An inverter's cover shows its status as a glowing square line. Your part fills that line, keeps water out (IP66, -30 to 60 °C, sun) and brings the light forward from the LEDs.

Take the square's centre on the cover's front face as datum. The cover is 1.9 mm thick. The slot through it is a square ring, 35 mm outside and 4.5 mm wide, with 7 mm outer corners. Two bridges 3 mm wide interrupt it: one on the left, 4.5 mm below the centre, and one on the right, 4.5 mm above.

The LED board's face lies 19.8 mm back. The board stays in the housing when the cover comes off, so nothing may join the two. One of its screws has an 8 mm head at x -24, z 3.5, which reaches forward to 16.7 mm. 20,000 a year.

One moulding does all three jobs: it fills the slot, seals it and guides the light. Polycarbonate is clear and tough, and this grade is flame retardant and UV-stabilised, since plain polycarbonate yellows and turns brittle in the sun. The shape would need several pieces if it were cut from sheet.

- **Line:** it stands 1.9 mm high, flush with the cover's face, and is 0.15 mm smaller than the slot on every side so that it drops in.
- **Plate:** 50 mm square and 2 mm thick. It reaches 7.5 mm past the slot all round, which gives the adhesive a closed band on the back of the cover. It also supports the slot's middle, which otherwise hangs on two bridges.
- **Light guide:** a square tube, 32.5 mm outside with a 2 mm wall, runs 12 mm back behind the middle of the line. It ends 3.9 mm short of the board, so the cover lifts off freely, and passes the screw head with over 3 mm to spare. Its walls lean by 0.5° to leave the mould.

CAD program (CadQuery, mm):

```python
"""Lens. A square light guide reaches back to the LEDs, which stay in the housing when the cover comes off.

The origin lies on the back of the cover, 1.9 behind the brief's datum. Here z points toward the viewer, and y is up (the brief's z).
Material: polycarbonate, flame retardant and UV-stabilised.
"""

import cadquery as cq

SIDES = (-1, 1)
SHEET = 1.9
LEAST_DRAFT = 0.5
RIB = 2
TIGHT_R = 0.5
LIGHT_SIZE = 35
LIGHT_R = 7
LIGHT_LINE = 4.5
LIGHT_BRIDGE = 3
LIGHT_BRIDGE_Z = 4.5
LENS_SIZE, LENS_T, LIGHT_GUIDE_H = 50, 2, 12


def rounded_square(size, radius):
    return cq.Sketch().rect(size, size).vertices().fillet(radius).reset()


def light_lines(height, play=0):
    """The square status light, broken by the two bridges that carry its middle."""
    size, radius, wall = LIGHT_SIZE - 2 * play, LIGHT_R - play, LIGHT_LINE - 2 * play
    middle = cq.Workplane("XY").placeSketch(rounded_square(size - 2 * wall, max(radius - wall, 1))).extrude(height)
    bridges = (
        cq.Workplane("XY")
        .pushPoints([(side * LIGHT_SIZE / 2, side * LIGHT_BRIDGE_Z) for side in SIDES])
        .rect(3 * LIGHT_LINE, LIGHT_BRIDGE + 2 * play)
        .extrude(height)
    )
    return cq.Workplane("XY").placeSketch(rounded_square(size, radius)).extrude(height).cut(middle).cut(bridges)


def guide(size, radius, taper):
    return (
        cq.Workplane("XY", origin=(0, 0, -LENS_T))
        .placeSketch(rounded_square(size, radius))
        .extrude(-LIGHT_GUIDE_H, taper=taper)
    )


line, radius = LIGHT_SIZE - LIGHT_LINE, LIGHT_R - LIGHT_LINE / 2
plate = cq.Workplane("XY").placeSketch(rounded_square(LENS_SIZE, 5)).extrude(-LENS_T)
lens = (
    guide(line + RIB, radius + RIB / 2, LEAST_DRAFT)
    .cut(guide(line - RIB, radius - RIB / 2, -LEAST_DRAFT))
    .union(plate)
)
# The roots of the light guide, inside and outside
reach = LIGHT_SIZE / 2
lens = (
    lens.edges(cq.selectors.BoxSelector((-reach, -reach, -LENS_T - 0.1), (reach, reach, -LENS_T + 0.1)))
    .fillet(TIGHT_R)
    .union(light_lines(SHEET, play=0.15))
)

result = lens
```
